- Coloured plate that lines the switch recess in a machine's door and gives room for operating instructions beside the switch.
- Datum: middle of the recess floor.
- The recess is 252 x 190 mm inside, with a 1.5 mm bend radius round its floor.
- The switch's axis is 50 mm right and 2 mm down. Through the plate it needs an opening of 43 mm to each side, 54 below and 35 above the axis.
- A switch panel, 122 x 128 mm, lies on the plate. Its four M4 screws, on 100 x 108 mm, pass through to the recess floor.
- Those screws are 16 mm long and also pass 7.5 mm of other layers and a 5 mm nut.
- No load but the clamping of the panel. Touched by hands, wiped clean of wood dust.
- 1,200 a year.

Only a flat, coloured surface is asked for, so this is 1 mm aluminium sheet, cut by laser and painted. It adds little to the door's weight, and its cut edges don't rust where hands wipe it.

- **244 x 185 mm.** That leaves 4 mm at the sides and 2.5 mm above and below, so the plate lies flat inside the floor's 1.5 mm bend radius.
- **Free field.** The panel's left edge is 50 - 61 = -11 mm from the middle and the plate's is at -122. That leaves a strip 111 mm wide for instructions.
- **Opening 86 x 89 mm and four 4.5 mm holes.** They follow the switch and its screws. The panel covers them all, so no cut edge shows there.
- **Thickness.** 1 mm leaves the panel's screws 16 - 7.5 - 5 - 1 = 2.5 mm beyond their nuts.
- **Fixing.** The back is masked when painting and glued to the floor. The glue holds the wide left side, which the panel's screws don't reach.

The part in build123d (millimetres):

```python
"""Legend plate."""

from build123d import *

UP = (0, 0, 1)
RIGHT = (1, 0, 0)
BACK = (0, 1, 0)
CUT = Mode.SUBTRACT
CLEARANCE = {4: 4.5, 5: 5.5, 6: 6.6, 8: 9, 10: 11, 12: 13.5}  # ISO 273 holes
WINDOW_X = -247
WINDOW_Z = 539
WINDOW_W = 252
WINDOW_H = 190
SWITCH_X = -197
SWITCH_Z = 537
PANEL_HOLES = (100, 108)
LEGEND_T = 1
SWITCH_CUTOUT = ((-43, 43), (-54, 35))  # behind the panel, for the switch's body and the earth lugs


def corners_of(w, h, centre=(0, 0)):
    return [(centre[0] + sx * w / 2, centre[1] + sy * h / 2) for sx, sy in ((-1, -1), (1, -1), (1, 1), (-1, 1))]


def rectangle(u, v, r=0):
    return [(u[0], v[0], r), (u[1], v[0], r), (u[1], v[1], r), (u[0], v[1], r)]


def centred(w, h, r=0, centre=(0, 0)):
    return [(*p, r) for p in corners_of(w, h, centre)]


def facing(place, way):
    """The plane through a place that looks one way. Looking UP its axes are x and y."""
    return Plane(origin=place, x_dir=BACK if way[0] else RIGHT, z_dir=way)


def level(z):
    return Plane.XY.offset(z)


def sketch(plane, outline):
    """A face through corners (u, v), or (u, v, radius)."""
    with BuildSketch(plane) as face:
        Polygon(*[p[:2] for p in outline], align=None)
        for u, v, r in (p for p in outline if len(p) == 3 and p[2]):
            fillet(face.vertices().sort_by_distance((u, v, 0))[0], r)
    return face.sketch


def prism(plane, outline, amount, mode=Mode.ADD):
    extrude(sketch(plane, outline), amount, dir=plane.z_dir, mode=mode)


def rods(d, places, way, length, mode=Mode.ADD):
    with Locations(*[Plane(origin=p, z_dir=way) for p in places]):
        Cylinder(d / 2, length, align=(Align.CENTER, Align.CENTER, Align.MIN), mode=mode)


def drill(d, places, way, depth):
    rods(d, places, way, depth, CUT)


def switch_cutout(t, centre=(SWITCH_X - WINDOW_X, SWITCH_Z - WINDOW_Z)):
    prism(facing((*centre, 0), UP), rectangle(*SWITCH_CUTOUT, 5), t, CUT)
    drill(CLEARANCE[4], corners_of(*PANEL_HOLES, centre), UP, t)


with BuildPart() as plate:
    prism(level(0), centred(WINDOW_W - 8, WINDOW_H - 5, 10), LEGEND_T)
    switch_cutout(LEGEND_T)

result = plate.part
```
